The front bearing of a robot's rolling forearm sits at the mouth of an aluminium housing. The housing grows more than the steel shaft when warm, so the bearing's outer ring must be free to slide ±0.5 mm. Design the piece that holds this ring and the seal in front of it.

Distances are forward from the housing's end face.
- Housing: Ø146 outside, a Ø125.9 rim 3.5 mm high, twelve M4 threads on Ø136, the first at 15°.
- Bearing: 126 mm outside, from 4 to 12 mm.
- Shaft: Ø114 collar from 12 to 14 mm, then Ø110.
- Seal: 110 × 125 × 7.
- The forearm turns past at 22 mm.

The bearing presses sideways with 1.25 kN at rest and more in hard moves. A mark must show the forearm's zero, in line with the dot that the forearm has at 0°. Spatter and dust outside. 1,200 per year, 0 to 45 °C.

A sliding fit has to stay the same when warm, and that decides the material. An aluminium bore of 126 mm would open by 126 × 11 × 10⁻⁶ × 30 = 0.04 mm more than the bearing in 30 K. So the cap is C45 steel, turned from tube, with the bearing's bore ground to 126.015 mm.

That bore is 12.5 mm deep. The bearing can move 0.5 mm forward to the cap's lip and 0.5 mm back to the housing's rim. The lip's Ø121 hole clears the shaft's collar. In front of it the seal sits in a Ø125 seat, and the cap ends at 21 mm, 1 mm short of the forearm.

The cap fits loosely over the rim and takes its centre from the bearing. Friction then holds it: twelve M4 at about 4 kN and 0.15 give 7 kN. Their heads are sunk 4.5 mm. A drilled dot on the outside marks zero.

CAD program (CadQuery, mm):

```python
"""Roll cap. z runs forward along the shaft, and the housing's end face is at z = 243."""

import cadquery as cq

TIGHT = 0.01  # unit of bearing fits; the bore is 1.5 times this wider than the bearing, which slides in it
EDGE = 0.3  # chamfer of turned edges
CLEAR = {3: 3.4, 4: 4.5, 5: 5.5, 6: 6.6, 8: 9, 10: 11, 12: 13.5, 16: 18}

CASE_NOSE = 264
BARREL_D, BARREL_END = 146, 243
ROLL_RING_X = 247
ROLL_RING, ROLL_SEAL, ROLL_FLOAT = (110, 126, 8), (110, 125, 7), 0.5
ROLL_RING_END = ROLL_RING_X + ROLL_RING[2]
ROLL_SEAL_X = CASE_NOSE - ROLL_SEAL[2]

outer = BARREL_D / 2
ring_bore = (ROLL_RING[1] + 1.5 * TIGHT) / 2
ring_stop = ROLL_RING_END + ROLL_FLOAT
lip = 121 / 2
seal_bore = ROLL_SEAL[1] / 2

# the turned section, with each free edge chamfered
cap = (
    cq.Workplane("XZ")
    .polyline([
        (outer - EDGE, BARREL_END),
        (outer, BARREL_END + EDGE),
        (outer, CASE_NOSE - EDGE),
        (outer - EDGE, CASE_NOSE),
        (seal_bore + EDGE, CASE_NOSE),
        (seal_bore, CASE_NOSE - EDGE),
        (seal_bore, ROLL_SEAL_X),
        (lip + EDGE, ROLL_SEAL_X),
        (lip, ROLL_SEAL_X - EDGE),
        (lip, ring_stop + EDGE),
        (lip + EDGE, ring_stop),
        (ring_bore, ring_stop),
        (ring_bore, BARREL_END + EDGE),
        (ring_bore + EDGE, BARREL_END),
    ])
    .close()
    .revolve(360, (0, 0, 0), (0, 1, 0))
)

# counterbored screw holes
cap = (
    cap.faces(">Z")
    .workplane(origin=(0, 0, CASE_NOSE))
    .polarArray(136 / 2, 15, 360, 12)
    .cboreHole(CLEAR[4], 7.5, 4.5)
)

# one of two dots that stand in line across a joint at its zero
mark_d, mark_depth = 2, 0.6
mark_floor = outer - mark_depth
roll_mark = (
    cq.Workplane("XY", origin=(0, 0, CASE_NOSE - 3))
    .polyline([
        (outer + 1, 0),
        (outer + 1, mark_d / 2),
        (mark_floor, mark_d / 2),
        (mark_floor - 0.3 * mark_d, 0),
    ])
    .close()
    .revolve(360, (0, 0, 0), (1, 0, 0))
)

result = cap.cut(roll_mark)
```
